Needed: 2,000,000 a year of the moving contact in a thermal fuse release. Solder holds it until an overload melts the solder, and then a spring pulls it out. Zero is the top of the brass eyelet that holds the solder, on the axis.

- The eyelet has a blind well, 1.6 mm across and 3 mm deep, which widens to 2.2 mm at the mouth. Solder fills it from -3.0 to -0.3.
- The spring ends in an open hook of 0.2 mm wire, 2 mm inside, and pulls upwards with 1.05 N.
- The solder stays near 100 °C for years, so its shear stress must be under 0.15 MPa.
- A copper foil, 0.05 mm thick and 1.3 mm wide, is soldered on at +0.8 and brings 3 A. There it widens to a pad 3 mm across, with a slot of 1.5 × 0.56 mm in the middle.
- The depth in the well must set itself at assembly, and the pull must not tilt the part.

Everything here fits in one flat cross of 0.46 mm brass, pierced and then blanked. Brass takes solder and carries 3 A with ease.

The tongue is 1.4 mm wide and 2.7 mm long. Its diagonal of 1.47 mm just enters the 1.6 mm well, which also guides it out. With 2.4 mm of it in solder, the sides offer 3.72 × 2.4 = 8.9 mm², so 1.05 N gives 0.12 MPa.

Arms 3 mm across rest on the eyelet beside the 2.2 mm mouth and set the depth. They are 0.8 mm high, and their top edge carries the foil.

The head rises through the foil and has a 0.5 mm eye for the hook. Eye and tongue share one centre line, so the spring pulls straight. The eye is slightly wider than the sheet is thick, which spares the punch, and 0.45 mm of metal remains above it.

The part in build123d (millimetres):

```python
"""Trigger. Its arms stand on the eyelet's flange and carry the heater strip. Eye and tongue are in line with the spring."""

from build123d import *

TRIGGER_T, TRIGGER_W, TONGUE_L, TRIGGER_R = 0.46, 1.4, 2.7, 0.2  # the tongue shears the alloy with 0.12 MPa
ARMS_W, ARMS_H, EYE_D, EYE_Z, FOOT_PLAY = 3, 0.8, 0.5, 1.6, 0.1


def trigger_outline():
    """Corners (y, z, radius) of tongue, arms and head."""
    side, arm = TRIGGER_W / 2, ARMS_W / 2
    half = [(side, -TONGUE_L, TRIGGER_R), (side, 0, TRIGGER_R), (arm, 0, TRIGGER_R), (arm, ARMS_H, TRIGGER_R),
            (side, ARMS_H, FOOT_PLAY / 2), (side, EYE_Z + side, 2 * TRIGGER_R)]
    return half + [(-y, z, r) for y, z, r in reversed(half)]


with BuildPart() as trigger:
    with BuildSketch(Plane.YZ) as blank:
        Polygon([(y, z) for y, z, _ in trigger_outline()], align=None)
        for y, z, r in trigger_outline():
            fillet(blank.vertices().sort_by_distance((y, z))[0], r)
        with Locations((0, EYE_Z)):
            Circle(EYE_D / 2, mode=Mode.SUBTRACT)
    extrude(amount=TRIGGER_T / 2, both=True)

result = trigger.part
```
